Upright shaft on which a washing boom slews over 220°. Heights are from the top face of the upper bush.
- Two bronze bushes, bore 110: the upper runs from 0 to 66 below, the lower from 406 to 472 below. The upper one has a thrust flange, 140 in diameter, and a 5 mm chamfer at the top of its bore.
- The turret's base plate, 20 thick with a 110.3 hole, lies 25 above and is welded on.
- A rotary actuator's pinion, bore 95, sits from 476 to 595 below. It drives through two opposite keys, 25 x 14 x 110, and must carry neither weight nor lift. Its lower end is 130 in diameter, and the actuator's housing round it ends 593 below.
- An end washer, 115 in diameter, is held on from below by one M16 bolt.
- Loads: 10.4 kN m of bending from the boom, about 350 kg of weight, 3,500 N m of peak torque.
- Greased, outdoors, slow. 12 a year.

Bending sizes the shaft. At 110 mm diameter, 10.4 × 10⁶ / 130,700 gives 80 MPa just under the turret, which S355 carries with room for jolts. I turn it in one piece between chuck and centre, so both bearing lengths and the pinion seat run true to each other.

A collar of 140 x 25 mm rests on the upper bush's flange and takes the weight. Its root has a 5 mm fillet, because the bending peaks there. Above it a spigot enters the turret plate and stops 4 mm short of its top, which leaves a groove for the weld. That weld is too weak alone: 4 mm thick on 110 mm, it has a section modulus of 38,000 mm³, and 10.4 kN m puts about 270 MPa on it, with no room for jolts. So an 8 mm fillet weld runs all round the collar as well, against the plate's underside; the two together see about 90 MPa.

Below the bushes the shaft steps down to 95 mm. The step lies 3 mm above the pinion, and the shaft's end 3 mm below it, so the pinion floats and, with the rimmed washer described below, sees torque only. Two milled keyseats, 9 mm deep, share that torque: 3,500 / (2 × 0.0475) is 37 kN a key, or about 60 MPa on the seat's side. The M16 thread for the washer is in the lower end.

The end washer has to keep lift off the pinion, and at 115 mm it is too small for that. A push up of more than the 350 kg, about 3.4 kN, as when the boom is pressed on the ground, raises the shaft 3 mm, and such a washer then hangs on the pinion. I therefore ask the washer's designer for 160 mm, with a rim that stands 3 mm up outside a diameter of 136 mm. The rim meets the actuator's housing after 2 mm of lift, 1 mm before the washer reaches the pinion. The shaft's end and its thread suit this washer as they are. Until the washer is changed, lift is not kept off the pinion, so the shaft must not go to work with the one of 115 mm.

The model, in build123d:

```python
"""Kingpost. Runs in the two bushes and rests on the upper one with its filleted collar; its spigot goes through the turret's base,
which is welded to it in the groove on top, and to the collar with a fillet weld of 8 all round underneath.
It slides on two keys (DIN 6885) in the actuator's pinion, with 3 clear above and below, so that the pinion takes no weight.
To keep lift off the pinion too, the end washer must be 160 across, with a rim that meets the actuator's housing after 2 of lift; the washer of 115 has no rim.
z points up, and z = 0 lies 936 below the top face of the upper bush."""

from math import acos, atan2, cos, degrees, dist, radians, sin, tan
from build123d import *

PEDESTAL_Z = (470, 930)
KINGPOST_D = 110
THRUST_T = 6
COLLAR_D = 140
COLLAR_R = 5
COLLAR_Z = PEDESTAL_Z[1] + THRUST_T
TURRET_Z, TURRET_T = COLLAR_Z + 25, 20
PINION_D, PINION_Z, PINION_FLOAT = 95, (340, 460), 3
SLEW_KEY, SLEW_KEY_FLOOR = (25, 14, 110), PINION_D / 2 - 9
X = Vector(1, 0, 0)
Z = Vector(0, 0, 1)
SIDES = (-1, 1)


def polar(r, angle, centre=(0, 0)):
    return centre[0] + r * cos(radians(angle)), centre[1] + r * sin(radians(angle))


def joined(runs):
    """A face from runs of one point (a corner) or three (an arc), joined by straight lines."""
    edges = []
    for run, following in zip(runs, runs[1:] + runs[:1]):
        if len(run) == 3:
            edges.append(Edge.make_three_point_arc(*run))
        if (following[0] - run[-1]).length > 1e-6:
            edges.append(Edge.make_line(run[-1], following[0]))
    face = Face(Wire(edges))
    return face if face.normal_at().Z > 0 else -face


def outline(*corners):
    """A face through corners (x, y) or (x, y, fillet radius)."""
    points, runs = [Vector(*c[:2]) for c in corners], []
    for k, (corner, p) in enumerate(zip(corners, points)):
        r = corner[2] if len(corner) > 2 else 0
        back, on = (points[k - 1] - p).normalized(), (points[(k + 1) % len(points)] - p).normalized()
        half = radians(back.get_angle(on)) / 2
        runs.append([p + back * r / tan(half), p + (back + on).normalized() * (r / sin(half) - r), p + on * r / tan(half)] if r else [p])
    return joined(runs)


def around(*discs):
    """A face whose rim runs anticlockwise round discs (x, y, radius); radius 0 is a sharp corner."""
    normals = [degrees(atan2(b[1] - a[1], b[0] - a[0]) - acos((a[2] - b[2]) / dist(a[:2], b[:2]))) for a, b in zip(discs, discs[1:] + discs[:1])]
    runs = []
    for k, (x, y, r) in enumerate(discs):
        sweep = (normals[k] - normals[k - 1]) % 360
        runs.append([Vector(*polar(r, normals[k - 1] + sweep * f, (x, y))) for f in ((0, 0.5, 1) if r else (0,))])
    return joined(runs)


def half_section(*corners):
    """The profile (radius, z) of a turned piece."""
    return Plane.XZ * outline(*corners)


def slot(a, b, width):
    return around((*a, width / 2), (*b, width / 2))


def boss(d, points, way, length, mode=Mode.ADD):
    add([Solid.make_cylinder(d / 2, length, Plane(Vector(p), z_dir=way)) for p in points], mode=mode)


def drill(d, points, way, depth):
    boss(d, points, way, depth, Mode.SUBTRACT)


def slew_key_ends():
    return [sum(PINION_Z) / 2 + s * (SLEW_KEY[2] - SLEW_KEY[0]) / 2 for s in SIDES]


r, pinion, low, step, top = KINGPOST_D / 2 - 0.04, PINION_D / 2 - 0.02, PINION_Z[0] + 1 - PINION_FLOAT, PINION_Z[1] + PINION_FLOAT, TURRET_Z + TURRET_T - 4
with BuildPart() as part:
    revolve(half_section(
        (0, low), (pinion - 1, low), (pinion, low + 1), (pinion, step, 2), (r - 2, step), (r, step + 2), (r, COLLAR_Z, COLLAR_R),
        (COLLAR_D / 2, COLLAR_Z), (COLLAR_D / 2, TURRET_Z), (r, TURRET_Z), (r, top - 2), (r - 2, top), (0, top)), Axis.Z)
    for s in SIDES:
        extrude(Plane.YZ.offset(s * SLEW_KEY_FLOOR) * slot(*[(0, z) for z in slew_key_ends()], SLEW_KEY[0]), 12, dir=s * X, mode=Mode.SUBTRACT)
    drill(16, [(0, 0, low)], Z, 36)

result = part.part
```
